Beside a robot's head, two sleeved cable conduits need a firm resting place before they swing across to the moving arm. They run along x, and tug on it with every swing.

Coordinates are x, y from the turn axis, in mm; everything sits on one level.
- Supports: two steel tabs, 30 wide, with M6 threads at (−113, −212) and (97, −212). The part lies on top of them.
- Clamp: centred at (−10, −254). Its rubber foot is 58 long in x and 104 in y, with a Ø8 peg at the centre underneath. Its strap is held by two M6 screws at y = −191 and −317, put in from above; the underside is hard to reach.
- Keep to the outside of y = −180.

Indoors. 1,000 a year.

The part is a flat bracket, laser-cut from S235 and painted black. It is 6 mm thick, so the strap's M6 screws go straight into tapped holes with six turns of thread. No nut has to be held underneath.

Its inner edge, at y = −182, is 242 mm long and spans both tabs, with a Ø6.6 hole over each. From there it narrows to a tongue that carries the clamp out to y = −328.

The tongue tapers from 92 to 54 mm wide. At the outer end of the rubber foot it is still about 65 mm wide, against the foot's 58, so the rubber is supported all over. The outer corners are rounded, since people work beside it.

A Ø8.5 hole takes the foot's peg and keeps the rubber from creeping along with the conduits.

The model, in OpenSCAD:

```openscad
// Conduit tray.

$fn = 96;
eps = 0.01;

SCREW = 6;
CLEARANCE = 6.6;
TAB_X = [-113, 97];
STRAP_SCREW_X = 63;
LINER_PEG = [8, 2];
BRACKET_THICKNESS = 6;
TRAY_SCREW_Y = -212;
TRAY_EDGE_Y = -182;
TRAY_CLAMP = [-10, -254];

TRAY_CLAMP_SCREWS = [for (side = [-1, 1]) TRAY_CLAMP + [0, side * STRAP_SCREW_X]];

// Corners (u, v, radius), anticlockwise
TRAY_OUTLINE = [
    [TAB_X[0] - 16, TRAY_EDGE_Y, 6],
    [TAB_X[0] - 16, -238, 12],
    [TRAY_CLAMP[0] - 46, -252, 20],
    [TRAY_CLAMP[0] - 27, TRAY_CLAMP_SCREWS[0][1] - 11, 12],
    [TRAY_CLAMP[0] + 27, TRAY_CLAMP_SCREWS[0][1] - 11, 12],
    [TRAY_CLAMP[0] + 46, -252, 20],
    [TAB_X[1] + 16, -238, 12],
    [TAB_X[1] + 16, TRAY_EDGE_Y, 6]
];

function xy(p) = [p[0], p[1]];
function unit(v) = v / norm(v);

// Points of the arc that rounds a corner, whether it is convex or hollow.
function rounded(before, corner, after) =
    let (
        way_in = unit(xy(corner) - xy(before)),
        way_out = unit(xy(after) - xy(corner)),
        r = corner[2],
        bend = atan2(way_in[0] * way_out[1] - way_in[1] * way_out[0], way_in * way_out),
        side = sign(bend),
        cut_back = r * tan(abs(bend) / 2),
        centre = xy(corner) - way_in * cut_back + side * r * [-way_in[1], way_in[0]],
        heading = atan2(way_in[1], way_in[0]),
        steps = ceil($fn * abs(bend) / 360)
    )
    [for (k = [0 : steps])
        let (a = heading + bend * k / steps)
        centre + side * r * [sin(a), -cos(a)]];

// The face inside a closed path with rounded corners.
module outline(points) {
    n = len(points);
    polygon([for (i = [0 : n - 1])
        each rounded(points[(i + n - 1) % n], points[i], points[(i + 1) % n])]);
}

module holes(points, d, depth) {
    for (p = points)
        translate([p[0], p[1], -eps])
            cylinder(d = d, h = depth + 2 * eps);
}

difference() {
    linear_extrude(BRACKET_THICKNESS)
        outline(TRAY_OUTLINE);

    // tab screws
    holes([for (x = TAB_X) [x, TRAY_SCREW_Y]], CLEARANCE, BRACKET_THICKNESS);
    // clamp threads
    holes(TRAY_CLAMP_SCREWS, SCREW, BRACKET_THICKNESS);
    // liner's peg hole
    holes([TRAY_CLAMP], LINER_PEG[0] + 0.5, BRACKET_THICKNESS);
}
```
